- Holds a wheel bracket to the front face of a toy gearmotor.
- Datum: the centre of a bracket pin that runs along y. The gearmotor lies toward +x.
- Bracket pin: 4.8 mm shank with 4.93 mm friction pads, passing right through. Its 5.8 mm collar lies from y = 3.3 to 4.7 and needs a counterbore. Bracket plates lie on both sides, from y = ±4.1.
- Gearmotor face at x = 4.1. Its hole runs along x, 4.9 mm wide, with a counterbore 6 × 0.7 mm at the face, and opens out behind at x = 11.2.
- A carrier plate spins inside at x = 12.6 and must not be touched.
- On the far side, a round spacer of 3.7 mm radius is centred at x = -8.
- Pull along x: up to 11 N, reversing as the vehicle turns.
- Fitted and removed by hand.
- Needed: 80,000 a year.

Two pins must cross at right angles within one 8 mm layer, so I put an eye and a snap pin in one piece. The eye is a 7.4 mm barrel, 7.8 mm tall, with the standard 4.9 mm hole. A 7.2 mm round shoulder ends 0.2 mm short of the gearmotor's face, and a 5.8 mm collar enters its counterbore.

The pin reaches x = 11.9, which leaves 0.7 mm to the spinning carrier. Its 5.2 mm lips open at x = 11.2, where the hole ends. I expect 20 to 31 N to pull it out, above the 11 N load; this is to be tested.

The lips spring each time it is fitted, which calls for acetal. It is injection moulded with the eye's hole along the mould's opening direction. The plates form eye and slit, and only the pin's hollow needs a side core.

The model, in CadQuery:

```python
"""Eye pin. The origin is the eye's centre and the snap pin points to +x, as in the brief; the eye's hole runs along z here, which is the brief's y."""

from math import radians, tan
import cadquery as cq

PITCH = 8
PLAY = 0.1  # each element is this much short of its room at each face
BEAM_W = 7.4
BEAM_T = PITCH - 2 * PLAY
HOLE_D = 4.9
RECESS_D, RECESS_H = 6, 0.7  # counterbore for a pin's collar or lip
HAND_GRIP = 0.03
PIN_D, PIN_BORE = 4.8, 2.8
COLLAR_D, COLLAR_H = 5.8, 0.7
LIP_D, LIP_ARC, LIP_IN, LIP_OUT = 5.2, 50, 25, 35  # a lip is ramped both ways, by these degrees, so that fingers push a pin in and pull it out
SLIT_W, SLIT_L, PAD_L = 1.4, 6.4, 5.8
ARM_D = 7.2  # round arms of connectors
DRAFT = 0.6
SLOPE = tan(radians(DRAFT))


def turned(*points):
    """The solid of revolution about z through (radius, z) points."""
    return cq.Workplane("XZ").polyline(points).close().revolve(360, (0, 0), (0, 1))


def pin_hole(length=BEAM_T):
    """Standard pin hole about z = 0, with its counterbores."""
    r, wide, end, step = HOLE_D / 2, RECESS_D / 2, length / 2, length / 2 - RECESS_H
    mouth = [(r, step - 0.3), (r + 0.04, step), (wide - 0.05, step), (wide + 0.02, end)]
    foot = [(x, -z) for x, z in reversed(mouth)]
    return turned((0, -end), *foot, *mouth, (0, end))


def turned_x(*points, arc=360):
    """The solid of revolution about x through (x, radius) points."""
    return cq.Workplane("XY").polyline(points).close().revolve(arc, (0, 0), (1, 0))


def pin_end():
    """The friction pin, along x: collar, shank with two friction pads, split tip with two lips."""
    r, pad, lip = PIN_D / 2, (HOLE_D + HAND_GRIP) / 2, LIP_D / 2
    base = PITCH / 2
    collar, tip = base + COLLAR_H, base + PITCH - PLAY
    foot = tip - RECESS_H  # the lip rises where the hole opens into its counterbore
    crest = [(foot + (lip - pad) / tan(radians(LIP_OUT)), lip), (tip - (lip - r) / tan(radians(LIP_IN)), lip)]
    end = turned_x((base - 1, 0), (base - 1, COLLAR_D / 2), (collar, COLLAR_D / 2), (collar, r), (tip, r), (tip, 0))

    # lips and friction pads
    grip = turned_x(
        (tip - PAD_L - 0.5, r - 0.3), (tip - PAD_L, pad), (foot, pad), *crest, (tip, r), (tip, r - 0.3),
        arc=LIP_ARC,
    )
    for angle in (0, 180):
        end = end.union(grip.rotate((0, 0, 0), (1, 0, 0), angle - LIP_ARC / 2))

    # the hollow of the pin
    bore = turned_x((base, 0), (base, PIN_BORE / 2), (tip, PIN_BORE / 2 + SLOPE * (tip - base)), (tip, 0))
    slit = cq.Workplane("XY", origin=(tip, 0, 0)).slot2D(2 * SLIT_L, SLIT_W).extrude(LIP_D, both=True)
    return end.cut(bore).cut(slit)


def barrel(d=BEAM_W):
    end = d / 2 - SLOPE * BEAM_T / 2
    return turned((0, -BEAM_T / 2), (end, -BEAM_T / 2), (d / 2, 0), (end, BEAM_T / 2), (0, BEAM_T / 2))


def shoulder():
    """The round seat of a stub on a barrel, along x, with a drafted face."""
    reach = PITCH / 2 - PLAY
    face = (
        cq.Workplane("XZ")
        .polyline([(0, -reach), (reach - 0.1, -reach), (reach, 0), (reach - 0.1, reach), (0, reach)])
        .close()
        .extrude(ARM_D, both=True)
    )
    return cq.Workplane("YZ").circle(ARM_D / 2).extrude(reach).intersect(face)


result = barrel().union(shoulder()).union(pin_end()).cut(pin_hole())
```
